Each leg of a 193 kg lander ends in a rigid foot that stands on hall floors and dry yard ground. Heights are from the floor, in mm.

- Above it, at 63, lies a cover plate 81 across and 4 thick. A round spigot of 17.96 comes through that plate and reaches 4 below it, on the foot's axis.
- One M8 × 90 cap screw from below holds foot, plate and leg together. Its head, 13 across and 8 high, seats at 53 and must never touch the ground.
- Load: 950 N straight down, when the lander rocks on to two feet.
- Floor pressure: 0.2 MPa at most.
- Grit and washing water must not collect in it.
- Four a year.

At 0.2 MPa, 950 N needs at least 4,750 mm² of sole. I give the pad a flat ring from 82 to 98 mm radius; less six slots it has about 7,900 mm², which presses with 0.12 MPa while the sole lies flat. The underside is hollow inside that ring, so the screw's head sits well above the ground.

The pad is 6061-T6, turned as a stepped dish 218 mm across. Its top has two troughs between hub, ring and rim. The six slots, 12 mm wide, run out through the rim and drain the troughs. They also divide the dish into petals, so a slanted hole in each takes an 8 mm pressed pin that braces the petal against the hub. These holes open on the hub's top, where the cover plate shuts them.

The hub's top is 10 mm thick, with an 18 mm recess, 5 deep, for the spigot. The slots leave only 2 mm of hub wall at their inner ends.

CAD program (CadQuery, mm):

```python
"""Footpad."""

import cadquery as cq

FOOT_HIGH = 67
CLEAR = {4: 4.5, 5: 5.5, 6: 6.6, 8: 9, 10: 10.5}
DRILL_POINT = 0.3  # a 118 degree point, over the diameter
CAP_THICK = 4
PILOT_D = 18
PILOT_DEEP = 5
PAD_R, PAD_SOLE, PAD_BILGE, PAD_HIGH = 109, (82, 98), 13, FOOT_HIGH - CAP_THICK
PAD_RIM, PAD_RING, PAD_HUB = (102, 27), (74, 80.5, 46), 44  # inner radius and height; radii and height; radius
PAD_TROUGHS = (11, 28)  # the floors outside and inside the ring
PAD_UNDER = ((73, 9), (73, 21), (34, 21), (34, 43), (24, 53))  # the hollow underside
PETALS, SLOT_WIDE, SLOT_FROM = 6, 12, 42
STAY_D, STAY_PRESS, STAY_LONG, STAY_FOOT, STAY_ANGLE = 8, 0.03, 80, (103.5, 13), 33


def turned(*points):
    """A solid of revolution about z through (radius, z) points."""
    return cq.Workplane("XZ").polyline(points).close().revolve(360, (0, 0, 0), (0, 1, 0))


PAD_OUTSIDE = [(PAD_HUB, PAD_HIGH), (PAD_HUB, PAD_RING[2]), (PAD_RING[1], PAD_RING[2]), (PAD_RING[1], PAD_RIM[1]), (PAD_R, PAD_RIM[1]), (PAD_R, PAD_BILGE), (PAD_SOLE[1], 0)]
STAYS = [360 * (k + 0.5) / PETALS for k in range(PETALS)]


def make_footpad():
    """A stepped dish, slotted into petals; a stay braces each petal against the hub."""
    r = (STAY_D - STAY_PRESS) / 2
    stay_hole = (
        turned((0, -STAY_D * DRILL_POINT - 0.5), (r, -0.5), (r, 2 * STAY_LONG), (0, 2 * STAY_LONG))
        .rotate((0, 0, 0), (0, 1, 0), STAY_ANGLE - 90)
        .translate((STAY_FOOT[0], 0, STAY_FOOT[1]))
    )
    pad = turned((0, PAD_UNDER[-1][1]), *PAD_UNDER[::-1], (PAD_SOLE[0], 0), *PAD_OUTSIDE[::-1], (0, PAD_HIGH))
    for inner, outer, floor in ((PAD_RING[1], PAD_RIM[0], PAD_TROUGHS[0]), (PAD_HUB, PAD_RING[0], PAD_TROUGHS[1])):
        pad = pad.cut(cq.Workplane("XY", origin=(0, 0, floor)).circle(outer).circle(inner).extrude(PAD_HIGH))
    slots = (
        cq.Workplane("XY")
        .polarArray(SLOT_FROM + PAD_R / 2, 0, 360, PETALS)
        .slot2D(PAD_R + SLOT_WIDE, SLOT_WIDE)
        .extrude(PAD_HIGH)
    )
    pad = pad.cut(slots)
    pad = pad.faces(">Z").workplane(origin=(0, 0, 0)).cboreHole(CLEAR[8], PILOT_D, PILOT_DEEP)
    for angle in STAYS:
        pad = pad.cut(stay_hole.rotate((0, 0, 0), (0, 0, 1), angle))
    return pad


result = make_footpad()
```
